This plate closes the frame of a delivery robot above its goods bay. Origin on the bay's axis, X forward, mm and degrees.

- Stands on four posts with M5 threads, radius 209, at ±56 and ±135.
- The outer shell's inside is a rounded oblong, half sizes 218 x 205. In front, within y ±159, stay inside radius 195.
- Below: three door rollers on M4, radius 204.65, at 64, 180 and 296. Three bay tabs, 3 x 12, stand up into it at radius 173, at 70, 180 and 290.
- Above: M4 at (30, ±167), (-95, ±154), (±85, ±114), and radius 163 at ±33; M3 at radius 180, ±47, and (142.5, ±12). A computer on standoffs, 65.6 x 93.6, centred at (-50, 0).
- Cables climb beside both rear posts.
- The door leans on its rollers with up to 62 N.
- 2,000 a year.

Everything here is a hole pattern in one level, so a flat plate does the job: 4 mm aluminium, laser-cut, tapped and anodised, with no tool to pay for. Four millimetres give an M4 thread nearly six turns, enough for covers and rollers, so loose nuts aren't needed where nobody can reach.

The outline follows the shell with 1 mm to spare. In front it steps back to a radius of 194, 1 mm behind the door's face, so that nothing stands out in the door opening. Its edge still shows there as a line above the door, so the plate is anodised black. The bay's tabs stand in slots of 4.2 x 13, which hold the bay's rim and leave play for a moulding.

Each cable notch is 16 mm wide, open to the plate's edge, and placed so that one side lies almost flush with the post, about 0.3 mm proud of it. Cables tied to the post would rub on that edge if they ran straight up, so they bend out some 6 mm to the middle of the notch. The computer's standoffs are clinched into 4.2 mm holes, and the posts get 5.5 mm holes.

CAD program (CadQuery, mm):

```python
"""Top plate."""

import math
import cadquery as cq

FULLNESS = 0.72  # of the rounded oblong that the shells share; an ellipse has 0.55
WALL = 3
BARREL_WALL = 4.1  # so that the melt reaches its top
BARREL_FOOT = (281, 271, 229)
BARREL_KNEE = (885, 221, 209)
BARREL_WELLS = [(x, side * y) for x, y in ((30, 167), (-95, 154)) for side in (1, -1)]
MOUTH_HIGH = 163
MOUTH_X = 260
DOOR_R = 195
ARC_Z = 870
BROW_WELL_R = 163
BROW_WELL_ANGLES = (-33, 33)
CAP_WELLS = [(x, y) for x in (85, -85) for y in (114, -114)]
PLATE = 4
CLEAR = {2: 2.4, 3: 3.4, 4: 4.5, 5: 5.5, 6: 6.6, 8: 9}  # ISO 273 clearance holes
CLINCH_D = 4.2
UPRIGHT_R, UPRIGHT_ANGLES = 209, (56, -56, 135, -135)
TRUNK_ANGLE, TRUNK_NOTCH = 140, (50, 16)  # the notch lies nearly flush with the side of the upright that the cables are tied to
HEAD_AT = (-50, 0)
COMPUTER_HOLES = (65.6, 93.6)
EYE_SCREWS = [(-18, 12), (-18, -12)]
CAMERA_X = 160.5
ARC_SCREW_R = 180
ARC_SCREW_ANGLES = (-47, 47)
RING_R = DOOR_R + 0.5
ROLLER_D = 18
ROLLER_PLAY = 0.15
ROLLER_R = RING_R + ROLLER_D / 2 + ROLLER_PLAY
ROLLER_ANGLES = ((0, 120, 170, 240), (64, 180, 296))  # lower, upper; the one beside the pinion keeps a push off the teeth
LINER_R = (168, 174.5)
LINER_TAB_ANGLES = (70, 180, 290)
LINER_TAB = 12


def polar(radius, angle):
    return radius * math.cos(math.radians(angle)), radius * math.sin(math.radians(angle))


def corners(long, wide, at=(0, 0)):
    return [(at[0] + i * long / 2, at[1] + j * wide / 2) for i in (1, -1) for j in (1, -1)]


def quarter(a, b):
    return [(a, 0), (a, b * FULLNESS), (a * FULLNESS, b), (0, b)]


def oblong(a, b):
    """The rounded oblong of one row: half length and half width."""
    plan = cq.Workplane("XY")
    for i, j in ((1, 1), (-1, 1), (-1, -1), (1, -1)):
        plan = plan.bezier(quarter(i * a, j * b)[::i * j])
    return plan.wire().val()


def inset(row, by):
    return row[0], row[1] - by, row[2] - by, *row[3:]


def row_at(low, high, z):
    return tuple(p + (q - p) * (z - low[0]) / (high[0] - low[0]) for p, q in zip(low, high))


HEAD_SPOTS = corners(*COMPUTER_HOLES, HEAD_AT)
UPRIGHT_SPOTS = [polar(UPRIGHT_R, a) for a in UPRIGHT_ANGLES]
ROLLER_SPOTS = [[polar(ROLLER_R, a) for a in angles] for angles in ROLLER_ANGLES]
BROW_SPOTS, ARC_SPOTS = [polar(BROW_WELL_R, a) for a in BROW_WELL_ANGLES], [polar(ARC_SCREW_R, a) for a in ARC_SCREW_ANGLES]
CAMERA_SPOTS = [(CAMERA_X + x, y) for x, y in EYE_SCREWS]
TAPPED = {3: ARC_SPOTS + CAMERA_SPOTS, 4: ROLLER_SPOTS[1] + BARREL_WELLS + CAP_WELLS + BROW_SPOTS}

# steps back to the door's circle between the jambs
step_r, step_y = DOOR_R - 1, MOUTH_HIGH - 4
step_x = math.sqrt(step_r**2 - step_y**2)
front = (
    cq.Workplane("XY")
    .moveTo(step_x, -step_y)
    .lineTo(MOUTH_X, -step_y)
    .lineTo(MOUTH_X, step_y)
    .lineTo(step_x, step_y)
    .threePointArc((step_r, 0), (step_x, -step_y))
    .wire()
    .val()
)

outline = oblong(*inset(row_at(BARREL_FOOT, BARREL_KNEE, ARC_Z), BARREL_WALL + 1)[1:])
plan = cq.Sketch().face(outline).face(front, mode="s")

for side in (1, -1):
    plan = plan.push([polar(DOOR_R + 4 + TRUNK_NOTCH[0] / 2, side * TRUNK_ANGLE)]).slot(
        TRUNK_NOTCH[0] - TRUNK_NOTCH[1], TRUNK_NOTCH[1], angle=side * TRUNK_ANGLE, mode="s"
    ).reset()

for angle in LINER_TAB_ANGLES:
    plan = plan.push([polar(LINER_R[1] - WALL / 2, angle)]).rect(
        WALL + 1.2, LINER_TAB + 1, angle=angle, mode="s"
    ).reset()

for d, spots in ((CLEAR[5], UPRIGHT_SPOTS), (CLINCH_D, HEAD_SPOTS), *TAPPED.items()):
    plan = plan.push(spots).circle(d / 2, mode="s").reset()

result = cq.Workplane("XY").placeSketch(plan.clean()).extrude(PLATE)
```
